- One of two halves of a toy robot's forearm, the one toward the body. 200,000 a year.
- Datum: elbow axis along x at y = z = 0; the halves meet at x = 0, this one on −x; the hand lies toward −y.
- Form: from y 6.1 to −25, up to 20 mm high, reaching x −7.7.
- Other half: tapered socket at y −15, z 0, 4.05 mm across at the seam and 3.97 at 4.5 deep. On the elbow axis its 4.2 mm boss ends at x −1.6, for a 2 mm screw driven from this side. Solvent cement joins the halves along the seam.
- Upper arm: a 13.6 mm ball centred at x 2, whose middle slice turns between the halves from x −1 to 5. Its 10 mm limb swings 80 degrees each way and stops on the forearm's other half.
- Hand: 5.6 mm peg on the y axis, flange 8.4 × 1.2 bearing at y −23.5, then a 4 × 1 O-ring to be squeezed to 0.8.
- Load: 10 g, 39 mm from the elbow.

This half has to close over two joints at once, and both are captured as the halves come together. It is an ABS moulding with 1.5 mm walls, pulled along x.

At the elbow it carries a cheek, the side slice of the upper arm's ball, so the joint looks like one sphere. The other half's boss enters a recess 0.6 mm deep in this cheek, and the screw's head sits in a well with a 1.5 mm floor. The joint is thus tied on both sides of the turning slice. The shell is cut back to the limb's sweep. The stops at 80 degrees are on the other half, where the round limb is widest; at the seam it still clears this half by 0.4 mm.

At the wrist the end wall traps the peg's flange, and a bulkhead 2 mm behind that flange's bearing face squeezes the O-ring to 0.8 mm.

A dowel, 3.9 mm at its tip and 4.5 long, lines the halves up with 0.07 mm of play. It is cored to 2.2 mm so that the outside doesn't sink.

CAD program (build123d, mm):

```python
"""Forearm inner."""

import math
from bisect import bisect
from functools import cache
from itertools import accumulate
from build123d import *

DRAFT = 0.7  # degrees on bosses and ribs
SHUT_OFF = 3  # degrees on the edge of the elbow's room
SMALL, LARGE = 2.0, 2.6  # thread-forming screws
BOSS = {SMALL: 4.2, LARGE: 5.4}
WELL = {SMALL: 4.3, LARGE: 5.4}  # room for a screw's head
WELL_FLOOR = 1.5
LEAD = 0.4  # chamfer at the mouth of seats and sockets
SHOULDER_X = 48.5
LIMB_R = 5
ELBOW_R = 6.8
EYE_T = 3
FOREARM_X, FOREARM_LONG, FOREARM_WALL = 46.5, 25, 1.5
FOREARM_ROWS = ((-FOREARM_LONG, -9.5, 9.5, 7.7, 10.3, 2.1), (-19, -10, 10, 7.7, 11.7, 2.1), (-12, -9.4, 9.4, 7, 12.6, 2.1), (-5, -7.7, 7.7, 5.6, 10.5, 2.2), (1, -5.9, 5.9, 4.2, 8.2, 2.2))
ELBOW_TURN = 80
ELBOW_SOCKET = 0.6
DOWEL_Y, DOWEL_D, DOWEL_LONG = -15, 4, 4.5  # between the forearm's halves
WRIST_RING_D = 4
WRIST_RING_GAP = 0.8
WRIST_D = 5.6
WRIST_FLANGE_T = 1.2
AXES = {"x": Vector(1, 0, 0), "y": Vector(0, 1, 0), "z": Vector(0, 0, 1)}
CUT = Mode.SUBTRACT


def spot(axis, s, u, v):
    return Vector({"x": (s, u, v), "y": (u, s, v), "z": (u, v, s)}[axis])


def slope(length, draft=DRAFT):
    return abs(length) * math.tan(math.radians(draft))


def box(xs, ys, zs):
    return Solid.make_box(*(abs(b - a) for a, b in (xs, ys, zs)), Plane((min(xs), min(ys), min(zs))))


def beside(axis, start, end):
    """All that lies between two planes."""
    return box(*((start, end) if k == axis else (-200, 200) for k in "xyz"))


def rod(axis, at, start, end, d, draft=0.0):
    """A round feature of diameter d at its start; it widens toward its end by the draft."""
    plane = Plane(spot(axis, start, *at), z_dir=AXES[axis] * (end - start))
    if not draft:
        return Solid.make_cylinder(d / 2, abs(end - start), plane)
    return Solid.make_cone(d / 2, d / 2 + slope(end - start, draft), abs(end - start), plane)


def corners(axis, s, points, grow=0.0):
    """A closed outline through corners (u, v) or (u, v, radius), moved outward by grow."""
    flat = [Vector(p[0], p[1]) for p in points]
    turn = math.copysign(1, sum(a.cross(b).Z for a, b in zip(flat, flat[1:] + flat[:1])))
    place = lambda p: spot(axis, s, p.X, p.Y)
    ends, edges = [], []
    for k, p in enumerate(flat):
        a, b = (p - flat[k - 1]).normalized(), (flat[(k + 1) % len(flat)] - p).normalized()
        p = p + Vector(a.Y + b.Y, -a.X - b.X) * (turn * grow / (1 + a.dot(b)))
        if len(points[k]) > 2:
            r, half = max(points[k][2] + grow * math.copysign(1, turn * a.cross(b).Z), 0.3), math.acos(a.dot(b)) / 2
            ends.append((p - a * (r * math.tan(half)), p + (b - a).normalized() * (r / math.cos(half) - r), p + b * (r * math.tan(half))))
        else:
            ends.append((p,))
    for here, ahead in zip(ends, ends[1:] + ends[:1]):
        edges += [Edge.make_three_point_arc(*map(place, here))] if len(here) > 1 else []
        edges.append(Edge.make_line(place(here[-1]), place(ahead[0])))
    return Wire(edges)


def prism(axis, points, start, end, grow=0.0, draft=0.0, outline=corners):
    """An outline at start, drawn out to end; it widens on the way by the draft."""
    first = outline(axis, start, points, grow)
    if not draft:
        return Solid.extrude(Face(first), AXES[axis] * (end - start))
    return Solid.make_loft([first, outline(axis, end, points, grow + slope(end - start, draft))], ruled=True)


def rect(us, vs, *radius):
    return [(u, v, *radius) for u, v in ((us[0], vs[0]), (us[1], vs[0]), (us[1], vs[1]), (us[0], vs[1]))]


def around(middle, size):
    return middle - size / 2, middle + size / 2


def rib(axis, us, vs, start, end, draft=DRAFT):
    return prism(axis, rect(us, vs), start, end, draft=draft)


def turned(points):
    """A section (radius, z) revolved about z."""
    return Solid.revolve(Face(corners("y", 0, points)), 360, Axis.Z)


def seat(axis, at, face, floor, d, draft=0.55, lead=LEAD):
    """A bore of diameter d at its floor, with draft and a lead-in."""
    deep = abs(floor - face)
    r = d / 2 + slope(deep - lead, draft)
    hole = turned([(0, -0.01), (r + lead, -0.01), (r, lead), (d / 2, deep), (0, deep)])
    return hole.moved(Plane(spot(axis, face, *at), z_dir=AXES[axis] * (floor - face)).location)


def well_bore(axis, at, face, mouth, screw=SMALL):
    """The deep seat of a screw's head, and the hole for its shank."""
    r, deep = WELL[screw] / 2, abs(mouth - face)
    hole = turned([(0, -0.01), (screw / 2 + 0.15, -0.01), (screw / 2 + 0.15, WELL_FLOOR), (r, WELL_FLOOR), (r + slope(deep), deep), (0, deep)])
    return hole.moved(Plane(spot(axis, face, *at), z_dir=AXES[axis] * (mouth - face)).location)


def blend(xs, ys):
    """A smooth curve through the points that never overshoots them."""
    rates = [(b - a) / (q - p) for a, b, p, q in zip(ys, ys[1:], xs, xs[1:])]
    slopes = [rates[0], *(2 * p * q / (p + q) if p * q > 0 else 0 for p, q in zip(rates, rates[1:])), rates[-1]]

    def value(x):
        k = min(max(bisect(xs, x) - 1, 0), len(xs) - 2)
        h = xs[k + 1] - xs[k]
        t = (x - xs[k]) / h
        return (1 + 2 * t) * (1 - t) ** 2 * ys[k] + t * (1 - t) ** 2 * h * slopes[k] + t * t * (3 - 2 * t) * ys[k + 1] + t * t * (t - 1) * h * slopes[k + 1]
    return value


@cache
def stations(rows, depth, count):
    """Rows at even steps along a body that lies depth under the given one."""
    along = [r[0] for r in rows]
    curves = [blend(along, [r[i] for r in rows]) for i in range(1, 6)]
    turns = [math.radians(a) for a in range(-88, 89, 4)]
    pick = max if depth < 0 else min

    def sunk(curve, s, way):
        return way * pick(way * curve(min(max(s + depth * math.sin(t), along[0]), along[-1])) - depth * math.cos(t) for t in turns)
    first, last = along[0] + depth, along[-1] - depth
    row = lambda s: (s, sunk(curves[0], s, -1), *(sunk(c, s, 1) for c in curves[1:4]), curves[4](s))
    fine = [row(first + (last - first) * k / 300) for k in range(301)]
    run = [0, *accumulate(math.hypot(b[0] - a[0], max(abs(v - u) for u, v in zip(a[1:5], b[1:5]))) for a, b in zip(fine, fine[1:]))]
    place = blend(run, [r[0] for r in fine])
    return [row(place(run[-1] * k / (count - 1))) for k in range(count)]


def half_section(place, low, high, reach, power, past):
    """Half a superellipse that leans in from the parting line by the draft."""
    mid, half = (low + high) / 2, (high - low) / 2
    lean = math.tan(math.radians(2)) * abs(reach)
    turns = [k * math.pi / 400 for k in range(401)]
    rise = [abs(math.sin(t)) ** (2 / power) if 0 < k < 400 else 0 for k, t in enumerate(turns)]
    fine = [(mid + (half - lean * r) * math.copysign(abs(math.cos(t)) ** (2 / power), math.cos(t)), past + (reach - past) * r) for t, r in zip(turns, rise)]
    run = [0, *accumulate(map(math.dist, fine, fine[1:]))]
    spots = [(bisect(run, s := run[-1] * k / 12) - 1, s) for k in range(1, 12)]
    points = [place(*fine[0]), *(place(*(a + (b - a) * (s - run[i]) / (run[i + 1] - run[i]) for a, b in zip(fine[i], fine[i + 1]))) for i, s in spots), place(*fine[-1])]
    ways = [(place(-lean, way * reach) - place(0, 0)).normalized() * (run[-1] / 12) for way in (1, -1)]
    return Wire([Edge.make_spline(points, ways, parameters=list(range(13)), scale=False), Edge.make_line(points[-1], points[0])])


@cache
def skin(rows, axes, side, depth=0.0, count=25):
    """The half of a body on one side of its parting plane, or what lies depth under its surface; it runs a little past that plane.
    Rows: (along, from, to, reach on the minus side, reach on the plus side, fullness); axes: along, across, pull."""
    a, u, v = (AXES[k] for k in axes)
    past = -side * (0.3 + 0.1 * depth)
    leans = (side * slope(1), *[0] * (count - 2), -side * slope(1))  # the flat ends have draft too
    return Solid.make_loft([half_section(lambda p, q: a * (s + lean * q) + u * p + v * q, low, high, plus if side > 0 else -minus, power, past)
                            for lean, (s, low, high, minus, plus, power) in zip(leans, stations(rows, depth, count))])


def forearm(side, depth=0.0):
    return skin(FOREARM_ROWS, "yzx", side, depth, 11)


def inside(body, features):
    """Bosses, ribs or their holes, ended at a body that lies under the skin."""
    return [solid for feature in features for solid in (feature & body).solids()]


LINK_X = SHOULDER_X - FOREARM_X  # the middle of the upper arm's ball
CHEEK_R = math.sqrt(ELBOW_R ** 2 - EYE_T ** 2)
WRIST_Y = -FOREARM_LONG + FOREARM_WALL + 0.02  # the fist's flange bears here
WRIST_RIB_Y = WRIST_Y + WRIST_FLANGE_T + WRIST_RING_GAP
CHEEKS = {-1: LINK_X - EYE_T - 0.02, 1: LINK_X + EYE_T + 0.2}  # their faces
ELBOW_JOINT_X = CHEEKS[-1] - ELBOW_SOCKET


def elbow_room(side, grow=0.0):
    """Room for the upper arm's eye."""
    return rod("x", (0, 0), CHEEKS[side] + side * grow, -side, 2 * (ELBOW_R + grow) + 0.7, SHUT_OFF)


def elbow_sweep(side, grow=0.0):
    """What the limb sweeps round a cheek, up to the elbow's stops on the other half."""
    way = Vector(1, 0).rotate(Axis.Z, ELBOW_TURN)
    apex = Vector(-LIMB_R / way.Y, 0)
    end = apex + way * 15
    sector = prism("x", [(apex.X, 0), (end.X, end.Y), (20, 0), (end.X, -end.Y)], -side, side * 15, grow, DRAFT)
    return sector - rod("x", (0, 0), -side * 2, side * 16, 2 * (CHEEK_R - grow) + 0.2, -DRAFT)


def forearm_half(side):
    with BuildPart() as half:
        add(forearm(side))
        add(elbow_sweep(side), mode=CUT)
        add(Solid.make_sphere(ELBOW_R, Plane((LINK_X, 0, 0), x_dir=(0, 1, 0), z_dir=(0, 0, 1))))  # the cheek
        add(forearm(side, FOREARM_WALL) - rib("x", (-LIMB_R - 0.5, 5), (-15, 15), -side, side * 15), mode=CUT)
        add(beside("x", 0, -side * 15), mode=CUT)
        add(inside(forearm(side, FOREARM_WALL / 2), [rib("x", (WRIST_RIB_Y + 0.03, WRIST_RIB_Y + 1.1), around(0, 24), 0, side * 14, 0.5)]))  # bulkhead behind the wrist's O-ring
        add(elbow_room(side), mode=CUT)
        add(rod("y", (0, 0), -FOREARM_LONG - 1, WRIST_Y + 0.3, WRIST_D + 0.25), mode=CUT)
        add(rod("y", (0, 0), WRIST_RIB_Y - 1, WRIST_RIB_Y + 2, WRIST_RING_D - 0.2), mode=CUT)  # clears the gate's stub on the fist's peg
    return half.part


with BuildPart() as half:
    add(forearm_half(-1))
    add(rod("x", (DOWEL_Y, 0), DOWEL_LONG, -14, DOWEL_D - 0.1, 0.55) - (beside("x", -1, -20) - forearm(-1, FOREARM_WALL / 2)))
    chamfer(half.edges().group_by(Axis.X)[-1], 0.3)
    add(rod("x", (DOWEL_Y, 0), DOWEL_LONG + 1, -14, DOWEL_D - 1.8, -0.55) - (beside("x", -1, -20) - forearm(-1, FOREARM_WALL)), mode=CUT)
    add([seat("x", (0, 0), CHEEKS[-1], ELBOW_JOINT_X, BOSS[SMALL] + 0.1, 0, 0.2), well_bore("x", (0, 0), ELBOW_JOINT_X, -14)], mode=CUT)

result = half.part
```
